The lid closes a sealed box of laser optics from above. Positions are from the middle of the box.
- It drops into a recess 96.2 x 47.2 mm, 2 mm deep, with 7.6 mm corner radii, and nothing may stand above the rim.
- Four countersunk M2 screws, with 4.48 mm heads, hold it at (±43.5, ±19.5).
- It rests on metal and squeezes a sponge gasket by 0.65 mm. The gasket's centreline measures 72.6 x 40.6 mm.
- Three M4 screws that hold the box, with 7 mm heads, must pass through the shut lid at (-42.7, ±12.5) and (42.7, 0). Their 8 mm columns lie outside the gasket.
- If the box is shut at 15 °C, its air pushes up with 14 N at 30 °C (5.3 kPa on 2,700 mm²).
- The top is in plain view and gets splashed.
- Yearly need: 200.

A flat plate does this job, so I cut it by laser from 5052 sheet, countersink it, tumble it to break the edges and anodise it. No tooling is needed for 200 a year.

The sheet is 2 mm thick, which fills the recess and ends flush with the rim. It is also stiff enough against the warm air: taken as a beam over the 87 mm between screws, it bows about 0.06 mm under 14 N. That is small beside the gasket's 0.65 mm squeeze. The sponge's own push comes on top and is to be tested.

The outline is 95.7 x 46.7 mm, which leaves 0.25 mm all round in the recess. The countersinks are 4.6 mm wide, so the 4.48 mm heads sit just below the surface. They go 1.1 mm deep and leave 0.9 mm of straight hole under each head.

Three 8 mm holes match the columns and let the M4 heads through. They lie outside the gasket, so they open nothing to the optics, and the box can be taken off with the lid in place.

CAD program (OpenSCAD, mm):

```openscad
// Lid.

$fn = 96;

CLEAR = 2.4;  // M2 clearance hole
HEAD_L = 98;
HEAD_W = 49;
HEAD_R = 8.5;
RIM = 0.9;
LID_T = 2;
LID_GAP = 0.25;
LID_SCREW_GRID = [87, 39];
M2_CSINK = 4.6;
COLUMNS = [[-42.7, -12.5], [-42.7, 12.5], [42.7, 0]];
COLUMN_D = 8;
eps = 0.01;

module head_outline(inset = 0) {
    r = HEAD_R - inset;
    offset(r)
        square([HEAD_L - 2 * inset - 2 * r, HEAD_W - 2 * inset - 2 * r], center = true);
}

// 90 degree countersunk through hole, its top at LID_T
module screw_hole() {
    r = CLEAR / 2;
    csink_r = M2_CSINK / 2;
    rotate_extrude()
        polygon([
            [0, -eps],
            [r, -eps],
            [r, LID_T - (csink_r - r)],
            [csink_r + eps, LID_T + eps],
            [0, LID_T + eps]
        ]);
}

difference() {
    linear_extrude(LID_T)
        head_outline(RIM + LID_GAP);

    for (p = COLUMNS)
        translate([p[0], p[1], -eps])
            cylinder(d = COLUMN_D, h = LID_T + 2 * eps);

    for (x = [-1, 1], y = [-1, 1])
        translate([x * LID_SCREW_GRID[0] / 2, y * LID_SCREW_GRID[1] / 2, 0])
            screw_hole();
}
```
